Six posts in each drone link the payload rails below the body to its two internal webs; that makes 240 a year. A post stands between a web's two flanges, whose facing sides are 61.6 mm apart.

Take the lower flange's upper side as datum. An M4 bolt comes up from the rail and reaches 14.6 mm past it. From above, an M4 screw reaches 6.8 mm below the upper flange. Both lie on the post's axis, which is 9.4 mm from the web's inner face.

A payload clamped beside one post pulls it down with up to 383 N at 3 g, on top of the bolts' own tightening. The inside of the body is dry, but can see condensation.

The post is a spacer and a nut in one, made from round bar: 8 mm 6061-T6, cut and faced to 61.6 mm, milled with two flats, then tapped M4 from both ends and anodised with the threads masked.

The long bolt is tightened before the upper screw goes in. At a friction of 0.15 its thread turns the post with 0.42 N mm for each newton of clamping, and the post's end face resists with only 0.45, so a plain round post may spin. Two flats, 7 mm across and 8 mm long, therefore take a spanner, which comes in from the web's open side and holds the post while the bolt is tightened. They lie at mid-length, where the bar is solid, and leave 48 mm² there.

The long bolt decides the thread. It enters 14.6 mm, so I tap 17 mm deep and the bolt cannot bottom before it clamps. The upper screw needs less, but equal threads mean that the post has no wrong way up. The two tap drills end well short of each other.

Around the thread 38 mm² of metal remains. The payload's 383 N is only 10 MPa there; bolt tightening governs. The 4 mm radius leaves 5.4 mm to the web. Both outer rims have 0.3 mm chamfers, so no burr there holds the post off the flanges. The threads' mouths are drawn sharp, and tapping raises a burr there too, so countersink them to 4.5 mm before tapping.

The model, in CadQuery:

```python
"""Rail post."""

import cadquery as cq

PITCH = {3: 0.5, 4: 0.7, 5: 0.8, 6: 1.0, 8: 1.25}
EDGE = 0.3
HUB_ROOM = 64  # over the outsides of the web's two flanges
SKIN = 1.2
STANDOFF_D = 8
RAIL_POST_L = HUB_ROOM - 2 * SKIN
RAIL_POST_THREAD = 17
FLATS_ACROSS, FLATS_L = 7, 8  # for a spanner, at mid-length, where the bar is solid


def drilled_depth(d, thread):
    """Full diameter under a tapped hole: three pitches past the thread."""
    return thread + 3 * PITCH[d]


def tapped_hole(d, thread):
    """A blind tapped hole from z = 0 down, with the tap drill's point."""
    core, depth = (d - PITCH[d]) / 2, drilled_depth(d, thread)
    return (
        cq.Workplane("XZ")
        .polyline([(0, 0), (d / 2, 0), (d / 2, -thread), (core, -thread), (core, -depth), (0, -depth - 0.6 * core)])
        .close()
        .revolve(360, (0, 0, 0), (0, 1, 0))
    )


length = RAIL_POST_L
thread = RAIL_POST_THREAD

hole = tapped_hole(4, thread)
flats = (
    cq.Workplane("XY", origin=(0, 0, length / 2))
    .pushPoints([(0, s * (FLATS_ACROSS + STANDOFF_D) / 2) for s in (-1, 1)])
    .box(STANDOFF_D, STANDOFF_D, FLATS_L)
)

post = (
    cq.Workplane("XY")
    .circle(STANDOFF_D / 2)
    .extrude(length)
    .edges("%CIRCLE")
    .chamfer(EDGE)
    .cut(hole.translate((0, 0, length)))
    .cut(hole.rotate((0, 0, 0), (1, 0, 0), 180))
    .cut(flats)  # hold the post here while the long bolt is tightened
)

result = post
```
